Behind a white headboard's face frame, 1,600 × 602 mm with 88 mm wide borders, this board ties everything together and takes a 400 N lean between legs centred 1,384 mm apart; 20,000 a year are needed, for dry bedrooms. In mm from the middle of its top edge (x, then rows down), 4.8 mm screws pass forward at x ±756 (rows 56, 88, 216, 344, 376, 536, 568), ±240 and ±560 (44, 558), ±240 (141, 461) and ±624 (558); legs and the blocks at their tops lie flat over the 11.4 × 3 mm heads at ±756 in rows 88, 344 and 536, and 6.35 mm dowels sit at x 756 (152, 472). A ledge above brings 8 mm pins, 6 mm behind the front face, to 15 mm cams at x ±752, ±432 and 16 (24), and its brackets' 3.5 mm screws enter the back at ±560 and −16 (17.5).

The pins set the thickness. Centred 6 mm behind the front, their 8 mm holes leave 2 mm of skin each side in a 12 mm board. MDF suits: a central lean gives 400 × 1,384 / 4 / (602 × 12² / 6) = 9.6 MPa, about half of what it breaks at, before the frame helps.

It is a plain rectangle sawn from sheet, 602 mm high and 1,597 mm long, so each end stays 1.5 mm inside the frame. All face holes are drilled from the back, then the top edge is bored 24 mm deep to meet the cams. The cam bores can go right through because the frame's border covers them.

Screw holes are 5.5 mm, so the 4.8 mm screws pass freely and pull the frame tight. Under the legs and blocks, 14 mm counterbores 4 mm deep sink the heads by 1 mm and leave 8 mm of board beneath them. Bracket pilots are 2.5 mm. White paint covers the faces and edges.

CAD program (FreeCAD, mm):

```python
"""Panel. One board behind all three fields; z = 0 is its front."""

import FreeCAD as App
import Part
from FreeCAD import Vector

FRAME_L, FRAME_H = 1600, 602
STRIP_W = 88  # stiles and rails
MUNTIN_X = 240
PANEL_T, PANEL_INSET = 12, 1.5
PANEL_L = FRAME_L - 2 * PANEL_INSET
STILE_X = (FRAME_L - STRIP_W) / 2
RAIL_ROWS = (STRIP_W / 2, FRAME_H - STRIP_W / 2)
SIDES = (-1, 1)
CLEARANCE_D = 5.5
SMALL_PILOT_D = 2.5
CBORE_D, CBORE_DEPTH = 14, 4  # the heads under the legs lie sunk
DOWEL_D = 6.35
CAM_D = 15
CAM_ROW = 24
PIN_HOLE_D = 8
BRACKET_L = 25
BRACKET_W = 15
BRACKET_HOLE = BRACKET_L - BRACKET_W / 2
STILE_ROWS = (88, 344, 536)
DOWEL_ROWS = (152, 472)
SPACER_ROW = 56  # the spacers' screws, into the stiles
MOUNT_ROWS = (216, 376, 568)  # the legs' outer screws, into the stiles
MOUNT_X = 624  # the legs' inner screws, into the thinner lower rail: a washer holds each tip back
RAIL_X, MUNTIN_PITCH = 560, 320
OUTER_CAM_X, INNER_CAM_X = 752, 432
MIDDLE_X = 16  # the middle cam and bracket stand either side of the centre
RAIL_XS = (-RAIL_X, -MUNTIN_X, MUNTIN_X, RAIL_X)
CAM_XS = (-OUTER_CAM_X, -INNER_CAM_X, MIDDLE_X, INNER_CAM_X, OUTER_CAM_X)
BRACKET_XS = (-RAIL_X, -MIDDLE_X, RAIL_X)
STILE_SCREWS = [(s * STILE_X, row) for s in SIDES for row in STILE_ROWS]
RAIL_SCREWS = [(x, row) for row in RAIL_ROWS for x in RAIL_XS]
MUNTIN_SCREWS = [(s * MUNTIN_X, (FRAME_H + k * MUNTIN_PITCH) / 2) for s in SIDES for k in SIDES]
DOWELS = [(STILE_X, row) for row in DOWEL_ROWS]
CAMS = [(x, CAM_ROW) for x in CAM_XS]
BRACKETS = [(x, BRACKET_HOLE) for x in BRACKET_XS]
OUTER_SCREWS = [(s * STILE_X, row) for s in SIDES for row in MOUNT_ROWS]
INNER_SCREWS = [(s * MOUNT_X, RAIL_ROWS[1]) for s in SIDES]
SPACER_SCREWS = [(s * STILE_X, SPACER_ROW) for s in SIDES]
PANEL_HOLES = RAIL_SCREWS + MUNTIN_SCREWS + OUTER_SCREWS + INNER_SCREWS + SPACER_SCREWS
CAP_SOCKETS = [(x, PANEL_T / 2) for x in CAM_XS]


def holes(points, diameter, depth=PANEL_T):
    return [Part.makeCylinder(diameter / 2, depth, Vector(x, y, PANEL_T - depth)) for x, y in points]


panel = Part.makeBox(PANEL_L, FRAME_H, PANEL_T, Vector(-PANEL_L / 2, 0, 0))  # upright boards are drawn with y running down
panel = panel.cut(holes(STILE_SCREWS, CLEARANCE_D))
panel = panel.cut(holes(STILE_SCREWS, CBORE_D, CBORE_DEPTH))
panel = panel.cut(holes(PANEL_HOLES, CLEARANCE_D))
panel = panel.cut(holes(BRACKETS, SMALL_PILOT_D))
panel = panel.cut(holes(DOWELS, DOWEL_D))
panel = panel.cut(holes(CAMS, CAM_D))
panel = panel.cut(
    [Part.makeCylinder(PIN_HOLE_D / 2, CAM_ROW, Vector(x, 0, z), Vector(0, 1, 0)) for x, z in CAP_SOCKETS]
)

result = panel
Part.show(result)
```
